This part closes the front of a servo motor and bolts it to a robot joint. Sizes run from the mounting face, in mm.
- Joint: 130 square, 110 h7 pilot up to 6 ahead of the face, four M8 screws on a 145 circle at 45°, each 17 kN under a 16 washer. A stuck motor must come off without levers.
- Bearing 30 × 62 × 16, front face 5.5 behind, held without end play; 1063 N across, 343 N rearward.
- Shaft seal 45 × 5, from 1.8 ahead to 3.2 behind. Next to it a circlip turns with the shaft, from 4 to 5.5 behind and out to radius 19.6.
- Motor frame: face 17.5 behind, register bore 120 × 3.5 deep, four M6 threads on a 135 circle at 30° and every 90°, seen from the rear. Its screws go in from the front and stay below the mounting face. Watertight joint.
- The winding starts 14.5 behind, between radii 43 and 57; the rotor starts 26.5 behind.
- 12,000 a year.

The shape is full of pockets and ribs, and 12,000 a year pay for a die, so I cast it in A380 and turn only the mounting face, pilot, seats and joint.

The bolts decide the corners. A washer finds about 135 mm², so 17 kN presses with 126 MPa, against some 160 at yield. The plate therefore stays solid there, with a 17 mm spot face, and only small cores stand beside it. Elsewhere the plate, nose and blind lugs are cored from behind to keep the walls even. A 3.5 mm web, ribbed on both sides, carries the bearing boss.

The bearing sits against a shoulder. Its circlip groove has a 15° bevel, so a bevelled circlip wedges the ring tight. The M6 heads, 6 high, lie in pockets 6.5 deep. Four countersunk M4 threads, 8° from the bolt holes, take jacking screws. The spigot has 0.06 of play, and an O-ring groove surrounds it, inside the screws.

CAD program (CadQuery, mm):

```python
"""Front flange.

z runs from the mounting face toward the rear and y is up; angles are as seen from the rear.
Names that end in _Y are distances behind the mounting face, along z.
"""

from math import cos, radians, sin, tan
import cadquery as cq

STOCK = 0.5  # left on cast faces that are machined
DRAFT = 1.5
CORE_DRAFT = 3
CLEAR = {3: 3.4, 4: 4.5, 6: 6.6}
LEAD_IN = 0.4
BODY_R = 64.5
BORE_D = 120
SPIGOT_PLAY = 0.06
SPIGOT_H = 3
CORD, GROOVE_W, GROOVE_DEPTH = 1.5, 2, 1.15
FRAME_ORING = 122
FLANGE, FLANGE_T, FLANGE_CORNER = 130, 12, 21
PILOT_D = 109.98
PILOT_H = 6
MOUNT_R, MOUNT_D, MOUNT_ANGLE, JACK_ANGLE, JACK_RIM_D = 72.5, 9, 45, 53, 5
RECESS_R, RECESS_FLOOR, NOSE_R, WEB_T = 50, 2, 33, 3.5
FRONT_RIBS = (36, 144, 270)
FLOOR_STEP, FLOOR_STEP_AT, FLOOR_STEP_ANGLE = 0.3, (32, 7), 27  # the lower part of the recess's floor stands a little higher
BOLT_R, BOLT_ANGLE, POCKET_W, POCKET_DEPTH = 67.5, 30, 12.5, 6.5
SPOT_FACE_D, SPOT_FACE_DEPTH = 17, 0.3  # for M8 bolts with washers, on solid corners
FLANGE_RIM, FLANGE_FLOOR, CORE_PIN_D, CORE_PIN_R, CORE_PIN_ANGLES = 2, 6, 3.2, 66.3, (39, 51)
SCALLOP_R, SCALLOP_DEPTH = 11, 0.9
NOSE_SLOTS, NOSE_SLOT_R, BOSS_RIBS, SPIGOT_IN_R = 10, 26.8, 6, 58.4
FRONT_BEARING, FRONT_BEARING_Y = (30, 62, 16), 5.5
SHAFT_SEAL, SHAFT_SEAL_Y = (30, 45, 5), -1.8  # its back stays 0.8 clear of the shaft's circlip
FRONT_SEAT_D = 62.01
SEAL_LIP_D = 42
FRONT_BOSS_END = 25.5
CLIP_Y = FRONT_BEARING_Y + FRONT_BEARING[2]
CLIP_T = 2
CLIP_BEVEL = 15
CLIP_GROOVE_D, CLIP_GROOVE_Y = 66, CLIP_Y - 0.2
FRAME_Y = 17.5
LUG_IN, LUG_OUT, LUG_ROOT, LUG_CHAMFER = 27.5, 39, 50, 1.2


def polar(r, angle):
    return r * cos(radians(angle)), r * sin(radians(angle))


def clip_flank(r):
    """The z, at radius r, of the bevel that circlip and groove share."""
    return CLIP_Y + CLIP_T - (r - FRONT_SEAT_D / 2) * tan(radians(CLIP_BEVEL))


def at_height(z):
    return cq.Workplane("XY", origin=(0, 0, z))


def outline(points):
    """A polygon; a third number rounds that corner."""
    corners = [cq.Vector(p[0], p[1], 0) for p in points]
    sketch = cq.Sketch().face(cq.Wire.makePolygon(corners, close=True))
    for x, y, *radius in points:
        if radius:
            corner = cq.selectors.NearestToPointSelector((x, y, 0))
            sketch = sketch.reset().vertices(corner).fillet(radius[0])
    return sketch.reset()


def turned(points):
    """An outline of (radius, z), revolved."""
    return cq.Workplane("XZ").placeSketch(outline(points)).revolve(360, (0, 0, 0), (0, 1, 0))


def around(body, count=4):
    """Copies of a body, evenly spaced round z."""
    copies = cq.Workplane("XY")
    for k in range(count):
        copies = copies.add(body.rotate((0, 0, 0), (0, 0, 1), k * 360 / count))
    return copies


def cones(r, angle, r0, r1, z0, z1):
    """Four upright cones, a quarter turn apart."""
    cone = cq.Solid.makeCone(r0, r1, z1 - z0)
    return at_height(z0).polarArray(r, angle, 360, 4).eachpoint(lambda loc: cone.moved(loc), True)


def oring_groove(bore, face, way):
    middle = bore + CORD
    inner, outer, floor = (middle - GROOVE_W) / 2, (middle + GROOVE_W) / 2, face + way * GROOVE_DEPTH
    return turned([(inner, face), (outer, face), (outer, floor), (inner, floor)])


def cast_lug(z, end, grow=0.0):
    """One of the solid lugs that end the frame's finned ones."""
    top, inner, outer = FLANGE / 2, LUG_IN - grow, LUG_OUT + grow
    section = outline([
        (inner, LUG_ROOT + 3.5), (inner, top, 0.5), (outer, top, 0.5 + LUG_CHAMFER), (outer, LUG_ROOT)])
    return at_height(z).placeSketch(section).extrude(end - z, taper=DRAFT)


def bolt_pockets():
    """The pockets for the front screws' heads, open to the flange's edge."""
    x, y = polar(BOLT_R, BOLT_ANGLE)
    width = POCKET_W + 0.1
    pocket = (
        cq.Workplane("XY", origin=(x + 8, y, -2 * STOCK))
        .slot2D(16 + width, width)
        .extrude(POCKET_DEPTH + 2 * STOCK, taper=CORE_DRAFT)
    )
    return around(pocket)


def plate_core(inset):
    """Section of a small core beside a lug, drawn in by its draft."""
    x, y = LUG_IN - 0.4 - inset, FLANGE / 2 - FLANGE_RIM - inset
    return (
        outline([(0, LUG_ROOT), (x, LUG_ROOT), (x, y), (0, y)])
        .circle(BODY_R + 0.2 + inset, mode="s")
        .reset().vertices().fillet(0.8 - inset)
        .reset()
    )


def flange_coring():
    """Pockets in the back of the plate, the blind lugs and the nose, which keep the walls even."""
    # small cores, which leave the plate solid under the mounting bolts' washers
    inset = (FLANGE_T - FLANGE_FLOOR) * tan(radians(CORE_DRAFT))
    core = (
        cq.Workplane("XY")
        .placeSketch(
            plate_core(inset).moved(cq.Location(cq.Vector(0, 0, FLANGE_FLOOR))),
            plate_core(0).moved(cq.Location(cq.Vector(0, 0, FLANGE_T))),
        )
        .loft()
    )
    pockets = around(core).add(around(core.mirror("YZ")))
    for angle in CORE_PIN_ANGLES:
        pockets = pockets.add(cones(CORE_PIN_R, angle, CORE_PIN_D / 2 - inset, CORE_PIN_D / 2, FLANGE_FLOOR, FLANGE_T))
    for angle in (JACK_ANGLE, 90 - JACK_ANGLE):
        pockets = pockets.add(cones(MOUNT_R, angle, JACK_RIM_D / 2 - inset, JACK_RIM_D / 2, FLANGE_FLOOR, FLANGE_T))
    pockets = pockets.add(cones(BOLT_R, 90 - BOLT_ANGLE, 3, 3.6, WEB_T, FRAME_Y + STOCK))

    slot_floor, slot_top = WEB_T - PILOT_H, FRONT_BEARING_Y + STOCK
    inset = (slot_top - slot_floor) * tan(radians(CORE_DRAFT))
    slot = (
        cq.Workplane("XY", origin=(NOSE_SLOT_R, 0, slot_floor))
        .slot2D(8.5 + 4.6 - 2 * inset, 4.6 - 2 * inset, 90)
        .workplane(offset=slot_top - slot_floor)
        .slot2D(8.5 + 4.6, 4.6, 90)
        .loft()
        .faces("<Z").edges().fillet(1)
    )
    return pockets.add(around(slot, NOSE_SLOTS))


def flange_casting():
    web, seam, end = RECESS_FLOOR + WEB_T, FRAME_Y + STOCK, FRAME_Y + SPIGOT_H
    seal_r, seat_r, pilot_r, spigot_r = SHAFT_SEAL[1] / 2, FRONT_BEARING[1] / 2, PILOT_D / 2, BORE_D / 2
    lip_front, lip_rear = SHAFT_SEAL_Y + SHAFT_SEAL[2] - STOCK, FRONT_BEARING_Y + STOCK
    plate = cq.Sketch().rect(FLANGE, FLANGE).vertices().fillet(FLANGE_CORNER).reset()
    casting = at_height(-STOCK).placeSketch(plate).extrude(FLANGE_T + STOCK, taper=DRAFT)
    lug = cast_lug(-STOCK, seam, 0.45)
    casting = casting.union(around(lug)).union(around(lug.mirror("YZ")))
    casting = casting.cut(cq.Workplane("XY").circle(spigot_r).extrude(end, both=True))
    casting = casting.union(turned([
        (seal_r - 0.4, -PILOT_H), (NOSE_R, -PILOT_H, 0.6), (NOSE_R + 0.5, RECESS_FLOOR, 2.5),
        (RECESS_R - 0.6, RECESS_FLOOR, 2), (RECESS_R, -PILOT_H, 0.4), (pilot_r + 0.4, -PILOT_H), (pilot_r + 0.7, -STOCK),
        (BODY_R, -STOCK), (BODY_R, FLANGE_T), (BODY_R - 0.2, seam), (spigot_r + 0.6, seam), (spigot_r + 0.4, end),
        (SPIGOT_IN_R, end), (SPIGOT_IN_R - 0.6, web, 1), (seat_r + 5.5, web, 2), (seat_r + 4.7, FRONT_BOSS_END, 0.8),
        (seat_r - 0.3, FRONT_BOSS_END), (seat_r - 1.05, lip_rear, 0.8), (SEAL_LIP_D / 2 - 0.3, lip_rear),
        (SEAL_LIP_D / 2 - 0.5, lip_front), (seal_r - 0.9, lip_front)]))

    x, y = FLOOR_STEP_AT
    edge = [(side * u, y + (u - x) * tan(radians(FLOOR_STEP_ANGLE))) for side, u in ((-1, BODY_R), (1, 0), (1, BODY_R))]
    step = (
        outline([*edge, (BODY_R, -BODY_R), (-BODY_R, -BODY_R)])
        .circle(RECESS_R + 1, mode="i")
        .circle(NOSE_R - 1, mode="s")
        .reset()
    )
    casting = casting.union(at_height(RECESS_FLOOR - FLOOR_STEP).placeSketch(step).extrude(2 * FLOOR_STEP))

    flank = [(4, RECESS_FLOOR + 0.5), (4, RECESS_FLOOR + 0.1), (2.3, RECESS_FLOOR - 0.1, 1), (1.7, RECESS_FLOOR - 2.5, 1)]
    rib = (
        cq.Workplane("YZ", origin=(NOSE_R - 2, 0, 0))
        .placeSketch(outline(flank + [(-x, *rest) for x, *rest in flank[::-1]]))
        .extrude(RECESS_R - NOSE_R + 4)
    )
    for angle in FRONT_RIBS:  # ribs in the front recess
        casting = casting.union(rib.rotate((0, 0, 0), (0, 0, 1), angle))

    # the wall is hollowed a little beside each mounting bolt
    casting = casting.cut(
        cones(SPIGOT_IN_R + SCALLOP_DEPTH - SCALLOP_R, MOUNT_ANGLE, SCALLOP_R - 0.25, SCALLOP_R, web, end))

    # ribs round the bearing boss
    length = spigot_r - seat_r - 2
    casting = casting.union(
        at_height(web - 0.5)
        .polarArray(seat_r + 2.5 + length / 2, 0, 360, BOSS_RIBS)
        .rect(length, WEB_T)
        .extrude(6.5, taper=CORE_DRAFT)
    )
    casting = casting.cut(bolt_pockets()).cut(flange_coring())

    # cored leads for the drills
    casting = casting.cut(cones(MOUNT_R, MOUNT_ANGLE, 3.85, 4.35, -STOCK, FLANGE_T))
    return casting.cut(cones(BOLT_R, BOLT_ANGLE, 2.4, 3.0, POCKET_DEPTH, seam))


def spigot_cut(face, way, bore=BORE_D, height=SPIGOT_H):
    """What the lathe takes off a joint face and the spigot on it; way is where the spigot points."""
    r, end = (bore - SPIGOT_PLAY) / 2, face + way * height
    return turned([(95, face), (r, face), (r, end - way * LEAD_IN), (r - 2 * LEAD_IN, end + way * LEAD_IN), (95, end + way * LEAD_IN)])


seal_r, seat_r, pilot_r, seal_end = SHAFT_SEAL[1] / 2, FRONT_SEAT_D / 2, PILOT_D / 2, SHAFT_SEAL_Y + SHAFT_SEAL[2]
flange = flange_casting()
flange = flange.cut(turned([(95, 0), (pilot_r, 0), (pilot_r, 0.5 - PILOT_H), (pilot_r - 1, -0.5 - PILOT_H), (95, -0.5 - PILOT_H)]))
flange = flange.cut(spigot_cut(FRAME_Y, 1))
flange = flange.cut(turned([
    (0, -PILOT_H), (seal_r + 0.5, -PILOT_H), (seal_r, 0.5 - PILOT_H), (seal_r, seal_end), (SEAL_LIP_D / 2, seal_end),
    (SEAL_LIP_D / 2, FRONT_BEARING_Y), (seat_r, FRONT_BEARING_Y), (seat_r, FRONT_BOSS_END - 0.5),
    (seat_r + 0.5, FRONT_BOSS_END), (0, FRONT_BOSS_END)]))
mouth, floor = seat_r - 1, CLIP_GROOVE_D / 2
flange = flange.cut(turned([(mouth, CLIP_GROOVE_Y), (floor, CLIP_GROOVE_Y), (floor, clip_flank(floor)), (mouth, clip_flank(mouth))]))
flange = flange.cut(oring_groove(FRAME_ORING, FRAME_Y, -1))

rear = at_height(FRONT_BOSS_END)
flange = flange.copyWorkplane(rear).polarArray(MOUNT_R, MOUNT_ANGLE, 360, 4).hole(MOUNT_D)
flange = flange.cut(
    at_height(FLANGE_T - SPOT_FACE_DEPTH)
    .polarArray(MOUNT_R, MOUNT_ANGLE, 360, 4)
    .circle(SPOT_FACE_D / 2)
    .extrude(FRAME_Y)
)
# M4, to jack the motor off its seat
front = cq.Workplane(cq.Plane(origin=(0, 0, 0), xDir=(1, 0, 0), normal=(0, 0, -1)))
flange = (
    flange.copyWorkplane(front)
    .polarArray(MOUNT_R, -JACK_ANGLE, 360, 4)
    .cskHole(4, JACK_RIM_D, 90, FLANGE_FLOOR + 2)
)
flange = flange.copyWorkplane(rear).polarArray(BOLT_R, BOLT_ANGLE, 360, 4).hole(CLEAR[6])

result = flange
```
